This part closes the top of the suction fan in a robot vacuum cleaner. Datum: the fan's axis at floor level, z up, y rearward, mm.

- Scroll, open at z 37, walls 1.6 thick. Inside: arcs of radius 34 about (1, −1), 36 about (−1, −1) and 38 about (−7, 1); outlet from x −45 to −14, ending at y 39.
- Blades turn at 10,000 rpm below z 36, outside radius 21.7.
- Air, 4 litres a second, enters from a 44 mm hole in the dust bin, whose underside is at z 42.7. A foam ring on this part, 3.5 high when squeezed, seals the two.
- Housing ears 1.5 thick at (36.5, −19), with a 4.75 slot, and (−50.5, 27), with a 4.75 hole. Chassis posts under them have 4.95 sockets down to z 34.3. A 2.6 screw goes through each.
- With the bin out, fingers must not reach the blades.
- 100,000 a year.

The cover is a flat ABS plate, 1.5 mm thick, with the scroll's outline and its walls' width. It leaves 1 mm over the blades.

The eye is 44 mm, like the bin's hole, and ends about where the blades begin. Ten spokes and three rings, all 1.2 mm wide, guard it. The gaps are 3.1 mm across radially, and almost all of each blade lies under the plate. About 940 mm² stays open, so 4 litres a second pass at 4.2 m/s and the guard costs little pressure.

It takes all three rings to keep fingers off the blades, whose inner edges are only 3.2 mm below the guard's top face. ISO 13857 allows so short a distance only behind gaps of up to 4 mm. The middle ring alone would leave gaps of 7.4 mm, which a child's finger passes and a grown-up's tip enters.

Round the eye a land 55 mm across rises to z 39.2, which leaves exactly 3.5 mm for the foam.

Two hollow dowels, 4.8 mm outside, press into the housing's ears with 0.05 mm of interference, so the fan holds together before it goes into the robot. They reach on to z 34.5, into the chassis's posts, and so place the whole fan. The screws pass through their 2.7 mm bores.

The model, in CadQuery:

```python
"""Fan cover."""

import math
import cadquery as cq

THIN = 1.6
SPIGOT_BORE = 2.7
SPIGOT_SLIDE = 0.3  # of two dowels, one sits in a slot that leaves it this much each way
HEIGHT = 76
CASE_T = 1.5
WELL_SHALLOW_Z = 42.7
FAN_SEAL_T = 5
SEAL_W = 5.5
SEAL_SQUEEZE = 0.3
SCROLL_R, SCROLL_STEP, SCROLL_FLARE, SCROLL_TOP_Z, OUTLET = 34, 2, 6, 37, (-14, 39)
FAN_EYE_D, FAN_EARS, FAN_EAR_D, FAN_SPIGOT_D = 44, [(36.5, -19), (-50.5, 27)], 7.2, 4.8


def link(start, end, width, z):
    """A bar with round ends between two centres."""
    middle = (start + end) * 0.5 + cq.Vector(0, 0, z)
    plane = cq.Plane(middle, end - start, cq.Vector(0, 0, 1))
    return cq.Workplane(plane).slot2D((end - start).Length + width, width)


def spigot(start, end, diameter):
    """A dowel that points down, with a lead-in."""
    radius = diameter / 2
    return (
        cq.Workplane("XZ")
        .polyline([(0, start), (radius, start), (radius, end + 0.5), (radius - 0.25, end), (0, end)])
        .close()
        .revolve(360, (0, 0, 0), (0, 1, 0))
    )


def slot_ends(at, fixed):
    """The centres of a dowel's slot, which points at the fixed dowel: the near one, then the far one."""
    at, fixed = cq.Vector(at), cq.Vector(fixed)
    along = (at - fixed).normalized() * SPIGOT_SLIDE
    return at - along, at + along


def scroll_plan(grow, outlet_end, z):
    step, radius, tongue_x = SCROLL_STEP / 2, SCROLL_R + grow, OUTLET[0] + grow
    second, third = radius + SCROLL_STEP, radius + 2 * SCROLL_STEP
    flare_x = -step - SCROLL_FLARE
    left = flare_x - third
    diagonal = math.sqrt(0.5)
    tongue_y = -step + math.sqrt(radius**2 - (tongue_x - step) ** 2)
    return (
        cq.Workplane("XY", origin=(0, 0, z))
        .moveTo(left, step)
        .threePointArc((flare_x - third * diagonal, step - third * diagonal), (flare_x, step - third))
        .lineTo(-step, -step - second)
        .threePointArc((-step + second * diagonal, -step - second * diagonal), (-step + second, -step))
        .threePointArc((step, -step + radius), (tongue_x, tongue_y))
        .lineTo(tongue_x, outlet_end)
        .lineTo(left, outlet_end)
        .close()
    )


def fan_seal_z():
    return WELL_SHALLOW_Z - FAN_SEAL_T * (1 - SEAL_SQUEEZE)


top = SCROLL_TOP_Z + CASE_T
cover = scroll_plan(THIN, OUTLET[1], SCROLL_TOP_Z).extrude(CASE_T)

# The ears' outlines, the same as the housing's. The first reaches 0.3 further out, for the slot in the housing's ear.
for tip in (slot_ends(*FAN_EARS)[1], cq.Vector(FAN_EARS[1])):
    cover = cover.union(link(tip * 0.6, tip, FAN_EAR_D, SCROLL_TOP_Z).extrude(CASE_T))

cover = cover.union(
    cq.Workplane("XY", origin=(0, 0, top)).circle(FAN_EYE_D / 2 + SEAL_W).extrude(fan_seal_z() - top)
)

# finger guard
floor = cq.Workplane("XY", origin=(0, 0, SCROLL_TOP_Z))
depth = HEIGHT - SCROLL_TOP_Z
spokes = floor.polarArray(FAN_EYE_D / 2, 0, 360, 10).rect(36, 1.2).extrude(depth)
openings = floor.circle(FAN_EYE_D / 2).circle(12 / 2).extrude(depth).cut(spokes)
for middle in (19.4, 28, 36.6):  # 3.1 apart; over 4, a finger could reach the blades
    openings = openings.cut(floor.circle((middle + 1.2) / 2).circle((middle - 1.2) / 2).extrude(depth))
cover = cover.cut(openings)

# tight in the housing's ears, and on into the chassis's posts
dowel = spigot(SCROLL_TOP_Z, SCROLL_TOP_Z - CASE_T - 1, FAN_SPIGOT_D)
for x, y in FAN_EARS:
    cover = cover.union(dowel.translate((x, y, 0)))
cover = (
    cover.copyWorkplane(cq.Workplane("XY", origin=(0, 0, top)))
    .pushPoints(FAN_EARS)
    .hole(SPIGOT_BORE)
)

result = cover
```
